A container lies on a vehicle's deck with some play lengthwise. In an emergency stop it must not slide further, yet a longer container set down on the same place must find nothing in its way. Design the stop. It has no power supply and must return by itself.

Measure from its pivot, a 40 mm pin across the vehicle between cheeks 90 mm apart. Two flanged bronze bushes go with it: 50 mm outside and 33 long, with flanges 70 across and 6 thick. The container's underside is 120 mm above the pivot and its end stands 320 mm ahead; it may shift 75 mm towards the pivot. The pocket's floor is 240 mm below, and its end walls are 340 mm away on either side.

The container pushes with up to 69 kN. Steel may rub on steel at a friction of 0.8. Rain gets in. Yearly need: 480.

A rocker with a heavy tail needs no spring or actuator. Flame-cut from 80 mm S355, it weighs about 73 kg, with its centre of gravity some 27 mm behind the pivot, so the nose always rises again.

The stop face stands 250 mm ahead of the pivot and leaves 70 mm of play. The container pushes above the pivot, which presses the tail's flat foot onto the floor: the harder the push, the firmer the stop.

A longer container lands on the crest, 220 mm ahead of the pivot and 260 above it. Friction of 0.8 acts against folding with 0.8 × 260 = 208, less than 220, so the nose still goes down. At 32° a heel meets the floor. The tail's end is an arc of 325 mm about the pivot, which keeps 15 mm from the pocket's wall at every angle.

Both sides are spot-faced by 2 mm round the 50 mm bore. With the bushes in, the eye measures 88 in its gap of 90.

The model, in CadQuery:

```python
"""Stop pawl, about its pivot: X ahead, Y up, Z across the vehicle. The tail outweighs the nose and rests on the floor.
A longer box presses the nose down by 29 degrees; the heel lands on the floor at 32, if the nose swings further."""

import math
import cadquery as cq

WALK_Z = 1720
LEAD_IN = 1
FIXING_D = 8.5  # holes by which large plates are held while they are bored
FACE_STOCK = 2  # milled off a plate where a bearing, a bush or a flange sits, after any welding
EYE_T = 80
EYE_BORE = 50
EYE_SPOT_D = 80
STOP_Z = 1980
PAWL_FACE, PAWL_TOP, PAWL_TIP, PAWL_TAIL_R, PAWL_SWING = 250, 260, 10, 325, 32
PAWL_LEAD = (20, 75)  # run and rise of the lead-in above the face
PAWL_CREST = PAWL_FACE - PAWL_LEAD[0] - PAWL_TIP  # far enough ahead of the pivot to fold under a box at a friction of 0.8
STOP_FLOOR_T = 20
PAWL_FIXINGS = [(-190, -140), (100, 80)]
STOP_FLOOR_Z = WALK_Z + STOP_FLOOR_T
PAWL_FOOT = STOP_Z - STOP_FLOOR_Z

swing = math.radians(PAWL_SWING)
heel = (70 * math.cos(swing) + PAWL_FOOT * math.sin(swing), 70 * math.sin(swing) - PAWL_FOOT * math.cos(swing))
foot, back = (-math.sqrt(PAWL_TAIL_R ** 2 - PAWL_FOOT ** 2), -PAWL_FOOT), (-math.sqrt(PAWL_TAIL_R ** 2 - 75 ** 2), -75)
tail = math.radians(215)  # a direction from the pivot that lies between back and foot

p = (
    cq.Workplane("XY")
    .polyline([foot, (-70, -PAWL_FOOT), (0, -90), heel, (heel[0], heel[1] + 25), (70, -20), (PAWL_FACE, 115),
               (PAWL_FACE, PAWL_TOP - PAWL_LEAD[1]), (PAWL_CREST + PAWL_TIP, PAWL_TOP), (PAWL_CREST, PAWL_TOP), (-20, 80), back])
    .threePointArc((PAWL_TAIL_R * math.cos(tail), PAWL_TAIL_R * math.sin(tail)), foot)
    .close()
    .extrude(EYE_T / 2, both=True)
)
p = p.faces(">Z").workplane(origin=(0, 0, 0)).pushPoints(PAWL_FIXINGS).hole(FIXING_D)

# Seat for a pair of flanged bushes, spot-faced on both sides, with a lead-in at both ends of the bore
p = p.faces(">Z").workplane(origin=(0, 0, 0)).cboreHole(EYE_BORE, EYE_SPOT_D, FACE_STOCK)
p = p.faces("<Z").workplane(origin=(0, 0, 0)).circle(EYE_SPOT_D / 2).cutBlind(-FACE_STOCK)
p = p.edges(cq.selectors.RadiusNthSelector(1)).chamfer(LEAD_IN)

result = p
```
